- Holds a dial gauge (56 mm, 160 g) in front of a steel beam, so that the setter can read the roll depth.
- Datum: the gauge's axis, and the beam's end face.
- The end face is 16 mm wide and centred under the axis. Its top edge is 16 mm below the axis, and an M8 thread, 22 mm deep, is 28 mm below.
- The gauge has a flat back with an M6 stud, 10 mm long. Its back must stand 69 mm in front of the beam. Its plunger must point straight down, to an anvil 96 mm below the axis.
- A crank socket, 24 mm in diameter, turns beside it on an axis 31 mm to one side and 23 mm below. On the second bracket this is on the other side. The socket ends 47 mm in front of the beam; from there only the crank's 12 mm shaft runs on past the gauge.
- The beam jumps by 4 mm about 45 times a minute; the gauge must not work loose or shift.
- Two per machine, 120 a year.

A short, solid block is the simplest thing that won't shake. I take 50 x 25 mm flat bar in S235 and mill it to 69 mm, which puts the gauge at its distance with no spacer.

The block reaches from 10 mm above the gauge's axis to 40 mm below. Its lower 24 mm bear on the beam's end face. One M8 screw holds it there. Its head sits in a deep 15 mm counterbore, 25 mm from the beam, so an M8 x 40 has 15 mm in the thread and a key reaches it from the front before the gauge goes on. Medium thread locker keeps it tight while the beam jumps.

The gauge's stud goes into a plain 6.2 mm hole, 16 mm deep, so its back seats before the stud touches bottom. An M6 thread there would stop the gauge at any angle, and its plunger must point straight down. So an M5 thread runs down into the hole from the top, 6 mm behind the front face. An M5 x 6 set screw with medium thread locker clamps the stud there, with the gauge seated and upright.

At 25 mm wide, the block leaves 6.5 mm to the crank's socket. All holes lie on its middle plane, so one piece serves both sides.

The part in CadQuery (millimetres):

```python
"""Dial bracket. It rises with the beam, so the dial reads only the depth that is set.

The origin is on the gauge's axis, at the beam's end face; y points up, z out from the beam to the gauge.
"""

import cadquery as cq

CLEAR = {4: 4.5, 5: 5.5, 6: 6.6, 8: 9, 10: 11, 12: 13.5, 14: 16, 16: 17.5}
FRAME_Y = 325
FRAME_T = 25
OUTER_Y = FRAME_Y + FRAME_T
BEAM_END = OUTER_Y + 1
DIAL_Y = 430
DIAL_SCREW = -28

length = DIAL_Y - BEAM_END - 10

result = (
    cq.Workplane("XY", origin=(0, DIAL_SCREW - 12, 0))
    .box(25, 10 - (DIAL_SCREW - 12), length, centered=(True, False, False))
    .faces(">Z")
    .workplane(origin=(0, DIAL_SCREW, 0))
    .cboreHole(CLEAR[8], 15, length - 25)
    .faces(">Z")
    .workplane(origin=(0, 0, 0))
    .hole(6.2, 16)  # plain, so that the gauge's M6 stud turns until the plunger points down
    .faces(">Y")
    .workplane(origin=(0, 0, length - 6))
    .hole(5, 10)  # M5, for the set screw that clamps the stud
)
```
